Behind each of two filter membranes in a spinning insert sits a plate that carries the pressure and drains the filtrate. Datum: the middle of the window's lower edge, on the membrane's back.

- The window is 22.9 mm long and 8.2 mm wide at the top, 7.1 mm at 2.5 mm above the datum. From there its corners slope in to 3 mm at the datum.
- The 0.2 mm membrane runs 0.7 mm past its sides and top and 1.6 mm below it. That border is sealed, so no pressure acts there. It lies in a recess 0.15 mm larger all round.
- The polystyrene frame offers a flat land round the recess, 0.4 mm behind the datum and 11.8 mm wide, from 2.9 mm below to 24.7 mm above. The plate is joined to it for good.
- The tube's bore, 13.9 mm at this level, surrounds everything; the datum is 2.3 mm from its axis, and the membrane leans 2 degrees away from it going up.

Pressure reaches 24 bar and totals 320 N. Filtrate must leave at the lower end. One million a year, fitted without sorting.

Polystyrene, the same as the frame, lets the two fuse in an ultrasonic weld. A flat face towards the land would have no ridge to melt first, and the weld that must hold 320 N would be weak and patchy. So that face carries a pointed ridge, 0.3 mm high and 0.6 mm wide at its root. It runs unbroken round the boss, along the middle of the weld at both ends and equally near the boss at the sides. It stands 0.1 mm lower than the boss, which therefore finds the recess before the ridge melts. About half of the ridge's section, 0.05 mm², can flow inward, and the gap round the boss has room for 0.15 × 0.4 = 0.06 mm². The program draws the plate as moulded. At a million a year the plate is injection moulded in a plain two-part tool.

A boss 0.4 mm high has the membrane's tapered outline. It backs the membrane, and it enters the recess one way up only. Round it the plate, 11.7 x 27.4 mm, rests on the land once the ridge has melted.

Eleven grooves, 0.3 mm wide and 0.25 mm deep, lead the filtrate down. Over one of them the membrane bends at about 2.4 × 0.3² / (2 × 0.2²) = 2.7 MPa. They end in a gutter behind the membrane's sealed tail, where four 1 mm holes lead out through the back. Under pressure, the membrane over a hole that wide would see 0.19 × 2.4 × 1² / 0.2² = 11 MPa, four times as much as over a groove.

The plate is 3 mm thick, because bowing pries at the weld's inner edge. Its back is flat for the welding horn, and its flanks are rounded to clear the tube.

CAD program (CadQuery, mm):

```python
"""Support plate. As moulded, with the ridge that the weld melts. Its boss lies on z = 0; the back is flat for the horn, and its flanks follow the insert's round."""

from math import cos, radians, sin, tan
import cadquery as cq

DRAFT = 0.5  # of the tube's bore, and of the insert inside and out
FOOT_D = 13.5
FUNNEL_Z = 32.4
SILL_Z, HEAD_Z, SEAT_X, LEAN = 4.2, 27.1, 2.15, 2  # two windows of 1.7 cm2, in a narrow V
WINDOW_WIDTH, WINDOW_FLARE = 7, 1.5  # narrowest at the sill, where the pressure is highest; so a plate fits one way up only
MEMBRANE_THICK, MEMBRANE_CORNER, PINCH = 0.2, 0.5, 0.04
MARGIN, TAIL, PLAY = 0.7, 1.6, 0.15  # sealed margin at sides and head, and under the sill; play in the recess
PLATE_WIDTH, PLATE_THICK, PLATE_CORNER, BOSS = 11.7, 3, 1, 0.4
WELD_END = 0.95  # weld land at each end
DIRECTOR, DIRECTOR_ROOT, DIRECTOR_TIP = 0.3, 0.6, 0.05  # ridge that melts over the land: its height, and its width at root and tip
GROOVES, GROOVE_PITCH, GROOVE_WIDTH, GROOVE_DEPTH = 11, 0.7, 0.3, 0.25
DRAINS, DRAIN_PITCH, DRAIN_D = 4, 2, 1
WINDOW_LENGTH = HEAD_Z - SILL_Z
DRAIN_Y = DRAIN_D / 2 - TAIL
PLATE_FOOT, PLATE_HEAD = -TAIL - PLAY - WELD_END, WINDOW_LENGTH + MARGIN + PLAY + WELD_END
SEAT = cq.Plane(origin=(SEAT_X, 0, SILL_Z), xDir=(0, 1, 0), normal=(cos(radians(LEAN)), 0, -sin(radians(LEAN))))
BACKING = cq.Workplane(SEAT).workplane(offset=MEMBRANE_THICK - PINCH).plane


def drafted(size, z):
    return size + z * tan(radians(DRAFT))


def insert_radius(z):
    return drafted(FOOT_D / 2, z)


def window_half(z):
    return WINDOW_WIDTH / 2 + (z - SILL_Z) * tan(radians(WINDOW_FLARE))


def mirrored(side):
    """The corners of a symmetric outline, from those of its right side."""
    return [*side, *[(-u, v) for u, v in reversed(side)]]


def coupon(grow=0):
    """The membrane's outline round its window, from the middle of the sill."""
    corners = mirrored([(window_half(SILL_Z + v) + MARGIN + grow, v) for v in (-TAIL - grow, WINDOW_LENGTH + MARGIN + grow)])
    return cq.Sketch().polygon([*corners, corners[0]]).vertices().fillet(MEMBRANE_CORNER + grow)


cone = cq.Solid.makeCone(FOOT_D / 2, insert_radius(FUNNEL_Z), FUNNEL_Z).moved(cq.Location(BACKING).inverse)

plate = (
    cq.Workplane("XY", origin=(0, (PLATE_FOOT + PLATE_HEAD) / 2, BOSS))
    .sketch()
    .rect(PLATE_WIDTH, PLATE_HEAD - PLATE_FOOT)
    .vertices()
    .fillet(PLATE_CORNER)
    .finalize()
    .extrude(PLATE_THICK - BOSS, taper=DRAFT)
    .intersect(cq.Workplane(obj=cone))
    .union(cq.Workplane("XY").placeSketch(coupon()).extrude(BOSS))
)

# Fine grooves bear the membrane and lead the filtrate down to a gutter behind its sealed tail
grooves = (
    cq.Workplane("XY", origin=(0, (WINDOW_LENGTH + DRAIN_Y) / 2, 0))
    .rarray(GROOVE_PITCH, 1, GROOVES, 1)
    .rect(GROOVE_WIDTH, WINDOW_LENGTH - DRAIN_Y)
    .extrude(GROOVE_DEPTH)
)
gutter = cq.Workplane("XY", origin=(0, -TAIL, 0)).box(PLATE_WIDTH, 2 * DRAIN_D, BOSS, centered=(True, True, False))
drains = (
    cq.Workplane("XY", origin=(0, DRAIN_Y, 0))
    .rarray(DRAIN_PITCH, 1, DRAINS, 1)
    .circle(DRAIN_D / 2)
    .extrude(PLATE_THICK)
)

# The ridge follows the boss, along the middle of the land at each end; it joins last, as the gutter's cut would break it
ridge_line = PLAY + WELD_END / 2
outer, inner = [
    cq.Workplane("XY", origin=(0, 0, BOSS))
    .placeSketch(
        coupon(ridge_line + way * DIRECTOR_ROOT / 2),
        coupon(ridge_line + way * DIRECTOR_TIP / 2).moved(cq.Location(cq.Vector(0, 0, -DIRECTOR))),
    )
    .loft()
    for way in (1, -1)
]

result = plate.cut(grooves).cut(gutter).cut(drains).union(outer.cut(inner))
```
